- One part is to hold both tube fittings down in the port block of a valve, and release both when two screws are undone.
- Datum: the middle of the block's flat top, x lengthwise, y across, in mm.
- Fittings at x = ±7.6, y = 0. Each has a neck 10.2 wide and 1.2 high, between a stem of 11.85 below and a head of 14.3 above.
- M3 threads lie below the block's top at (−18.3, −2) and (18.3, 2). Their lock washers are 5.6 wide.
- Lugs 10 wide and 1 high rise from the block at its edges: towards −y at x = 7.6, towards +y at x = −7.6.
- The block's top is 43 long and 15 wide. Beyond x = 15.7 it reaches only from y = −2.6 to 6.8, and the other end is the same after half a turn. The port letters lie lower down in the two corners left free.
- The valve is 16 wide and has neighbours on both sides.
- Air at 7 bar lifts each fitting with 113 mm² x 0.7 = 79 N. A tube may be pulled with a further 100 N.
- Bench assembly by hand, 200,000 a year.

Head and stem are both wider than the neck, so a closed hole could not pass over either. The plate has two open forks instead, 10.4 mm wide, and the necks slide in from the side. The forks open to opposite sides, which makes the plate an S. It is the same after half a turn, so either end can go first.

Each fork overlaps the stem's shoulder by (11.85 − 10.4) / 2 = 0.7 mm a side and holds it down. At 1 mm thick the plate fits the 1.2 mm neck with 0.2 mm of play.

The plate is 15 mm wide, inside the valve's 16. That leaves a strip of only 7.5 − 5.2 = 2.3 mm behind each neck. It is the weakest place, and the 100 N pull on a pressurised fitting must be tested there.

Hard-rolled 301 is chosen for its high yield strength and needs no plating. At 200,000 a year a die pierces and blanks the flat shape, and tumbling takes off the burrs.

The part in CadQuery (millimetres):

```python
"""Retaining plate."""

import cadquery as cq

PLATE_T = 1
PORT_X = 7.6
BLOCK_HALF = [(-21.6, -6.8, 0.8), (-15.9, -6.8, 0.5), (-15.3, -7.5, 0.5), (15.7, -7.5, 0.8), (15.7, -2.6, 3), (21.6, -2.6, 0.8)]
PLATE_SCREWS, PLATE_HOLE = [(-18.3, -2), (18.3, 2)], 3.4
FORK_W = 10.4

FORK = [(PORT_X - FORK_W / 2, -7.5, 0.5), (PORT_X - FORK_W / 2, FORK_W / 2, 5.1), (PORT_X + FORK_W / 2, FORK_W / 2, 5.1), (PORT_X + FORK_W / 2, -7.5, 0.5)]
PLATE_PLAN = [(s * x, s * y, r) for s in (1, -1) for x, y, r in BLOCK_HALF[:3] + FORK + BLOCK_HALF[3:]]

plate = cq.Workplane("XY").polyline([c[:2] for c in PLATE_PLAN]).close().extrude(PLATE_T)
for x, y, radius in PLATE_PLAN:
    plate = plate.edges(cq.selectors.NearestToPointSelector((x, y, PLATE_T / 2))).fillet(radius)

result = (
    plate.faces(">Z")
    .workplane(origin=(0, 0, 0))
    .pushPoints(PLATE_SCREWS)
    .hole(PLATE_HOLE)
)
```
